Four small cameras sit on a post on top of a robot's mast, and need a cover. Positions are from the post's axis, with left and right as seen from the front; heights are from the mast cap's flat top.

- The post is 22 mm square. Cameras look forward, right and back at a height of 67 mm, with lenses reaching 26 mm from the axis. A fourth looks up, its lens at 108 mm.
- A tinted pane, 74 x 100 x 2 mm, covers the front.
- Four M4 socket screws come down into the mast, at 32 mm left and 18 mm right, each 50 and 114 mm behind the axis. Their heads must be sunk.
- The robot must pass under doors and may be 1950 mm high. The cap's top is at 1825 mm, so stay below 125 mm.
- The cover is wiped clean and sometimes knocked.
- 150 a year.

The screws lie well behind the cameras, so the cover has two parts in one piece: an upright head, 94 x 66 x 122 mm, and a low plinth that runs back 132 mm from the axis. Only the plinth carries screws.

Sunk screw wells, a pane seat and an even wall in one small part suit moulding, here in ABS. The wall is 3 mm with 1 degree of draft; only the head's front is 4 mm, so that 1.95 mm is left behind the pane. Inside, the ceilings meet the walls with a 1.5 mm radius, half the wall; the upper outer edges have 3 mm.

The plinth is 14 mm high. Its wells are 8.5 mm wide and leave a 3 mm floor, so a 4 mm head sits 7 mm deep. A small radius at the well's floor eases the stress under the screw.

The pane drops into a 2.05 mm rebate in front, formed by the mould's only slide. The upper 20 mm eye is moulded in the direction of opening. Those at the right and the back would need two more slides, so they are drilled afterwards.

Open eyes would not stand wiping: water and dust would fall through the upper one onto the camera below, and a wet cloth would press drops through the other two. So a clear acrylic disc, 26 mm wide and 1 mm thick, closes each, bonded all round with elastic adhesive. Bonded inside, the upper disc would leave a pit 3 mm deep, where water stands over the lens. It therefore lies flush in a 1.05 mm rebate, moulded with its eye, with 1.95 mm of wall left below. The other two are bonded inside, after drilling; the one at the back, where room is least, stays about 1.5 mm clear of its lens.

The part in CadQuery (millimetres):

```python
"""Top housing."""

import math
import cadquery as cq

WALL = 3
CLEAR = {2: 2.4, 2.5: 2.9, 3: 3.4, 4: 4.5, 5: 5.5, 6: 6.6, 8: 9}
MAST_Y = 45
TOP_X = (182, 276)
TOP_Y = (-70, -4)
TOP_H = 122
PLINTH_Y = 95
PLINTH_H = 14
TOP_PANE, PANE_T, MOULD_DRAFT, TOP_EDGE_R = (74, 100), 2, 1, 3
INSIDE_R, TOP_BOSS_D, TOP_WELL = WALL / 2, 13, (8.5, 0.6)  # inside corners of the mouldings; a screw's well and the radius at its floor
CAP_SCREWS = [(x, MAST_Y + y) for x in (197, 247) for y in (-32, 32)]
TOP_EYE_Z = 70
TOP_DISC = (26, 1)  # width and thickness of the clear disc that closes each eye
POST_SUNK = 3
TOP_AT = (sum(TOP_X) / 2, sum(TOP_Y) / 2)


def tan(a):
    return math.tan(math.radians(a))


def rounded(w, h, r):
    return cq.Sketch().rect(w, h).vertices().fillet(r).reset()


TOP_W, TOP_D, PLINTH_L, TOP_EYE = TOP_X[1] - TOP_X[0], TOP_Y[1] - TOP_Y[0], PLINTH_Y - TOP_AT[1], TOP_EYE_Z - POST_SUNK
TOP_FRONT = cq.Plane((0, TOP_H / 2 * tan(MOULD_DRAFT) - TOP_D / 2, TOP_H / 2), (1, 0, 0), (0, -1, tan(MOULD_DRAFT)))
TOP_SCREWS, TOP_EYE_D = [(x - TOP_AT[0], y - TOP_AT[1]) for x, y in CAP_SCREWS], 20


def top_hollow():
    """The rooms under head and plinth. Their ceilings run into the walls and the screws' bosses with a radius of half the wall."""
    w, end, ceiling = TOP_W / 2 - 1 - WALL, PLINTH_L - WALL, PLINTH_H - WALL
    half = [(w - 7, TOP_D / 2, 4), (w, TOP_D / 2 - 1.5, 2), (w, end, 5)]
    corners = [(x, y) for x, y, r in half] + [(-x, y) for x, y, r in half[::-1]]
    outline = cq.Face.makeFromWires(cq.Wire.makePolygon([cq.Vector(x, y, 0) for x, y in corners], close=True))
    for _, y, r in half:
        outline = outline.fillet2D(r, [v for v in outline.Vertices() if abs(v.Center().y - y) < 1e-6])
    boss = cq.Solid.makeCone(TOP_BOSS_D / 2, TOP_BOSS_D / 2 + ceiling * tan(MOULD_DRAFT), ceiling)
    bosses = cq.Workplane().pushPoints(TOP_SCREWS).eachpoint(lambda loc: boss.moved(loc))
    plinth_room = (
        cq.Workplane()
        .add(outline.outerWire())
        .toPending()
        .extrude(ceiling, taper=MOULD_DRAFT)
        .cut(bosses)
        .faces(">Z").edges().fillet(INSIDE_R)
    )
    head_room = (
        cq.Workplane(origin=(0, 0.5, 0))
        .placeSketch(rounded(TOP_W - 2 * WALL, TOP_D - 2 * WALL - 1, 5))
        .extrude(TOP_H - WALL, taper=MOULD_DRAFT)
        .faces(">Z").edges().fillet(INSIDE_R)
    )
    return plinth_room.union(head_room)


def screw_wells():
    (d, r), depth = TOP_WELL, PLINTH_H - WALL
    cone = cq.Solid.makeCone(d / 2, d / 2 + depth * tan(MOULD_DRAFT), depth, cq.Vector(0, 0, WALL))
    well = cq.Workplane(obj=cone).edges("<Z").fillet(r).val()
    return cq.Workplane().pushPoints(TOP_SCREWS).eachpoint(lambda loc: well.moved(loc))


def pane_seat(out=1):
    """The rebate for the pane and the opening behind it, drawn out to the front."""
    steps = ((TOP_PANE[0] + 0.6, TOP_PANE[1] + 0.6, PANE_T + 0.05), (TOP_PANE[0] - 10, TOP_PANE[1] - 10, WALL + 1))
    seat = cq.Workplane()
    for w, h, deep in steps:
        face = rounded(w, h, 4).faces().val().moved(TOP_FRONT.location * cq.Location((0, 0, -deep)))
        seat = seat.add(cq.Solid.extrudeLinear(face, cq.Vector(0, -deep - out, 0)))
    return seat


plinth = (
    cq.Workplane(origin=(0, PLINTH_L / 2, 0))
    .placeSketch(rounded(TOP_W - 2, PLINTH_L, 8))
    .extrude(PLINTH_H, taper=MOULD_DRAFT)
    .faces(">Z").edges().fillet(TOP_EDGE_R)
)
top = (
    cq.Workplane()
    .placeSketch(rounded(TOP_W, TOP_D, 8))
    .extrude(TOP_H, taper=MOULD_DRAFT)
    .faces(">Z").edges().fillet(TOP_EDGE_R)
    .union(plinth)
)
# where the head rises from the plinth
top = top.edges(
    cq.selectors.BoxSelector(
        (-TOP_W / 2 - 1, TOP_D / 2 - 7, -1), (TOP_W / 2 + 1, TOP_D / 2 + 1, PLINTH_H + 1), boundingbox=True
    )
).fillet(INSIDE_R)
top = top.cut(top_hollow()).cut(pane_seat()).cut(screw_wells())
top = (
    top.copyWorkplane(cq.Workplane("XY"))
    .pushPoints(TOP_SCREWS).circle(CLEAR[4] / 2).cutBlind(WALL)
    .copyWorkplane(cq.Workplane("XY", origin=(0, 0, TOP_H)))
    .circle(TOP_EYE_D / 2).cutBlind(-6)
    .copyWorkplane(cq.Workplane("YZ", origin=(TOP_W / 2, 0, TOP_EYE)))
    .circle(TOP_EYE_D / 2).cutBlind(-6)
    .copyWorkplane(cq.Workplane("XZ", origin=(0, TOP_D / 2, TOP_EYE)))
    .circle(TOP_EYE_D / 2).cutBlind(6)
    # the upper disc lies flush, so that no water stands on it; the others are bonded inside
    .copyWorkplane(cq.Workplane("XY", origin=(0, 0, TOP_H)))
    .circle((TOP_DISC[0] + 0.6) / 2).cutBlind(-(TOP_DISC[1] + 0.05))
)

result = top
```
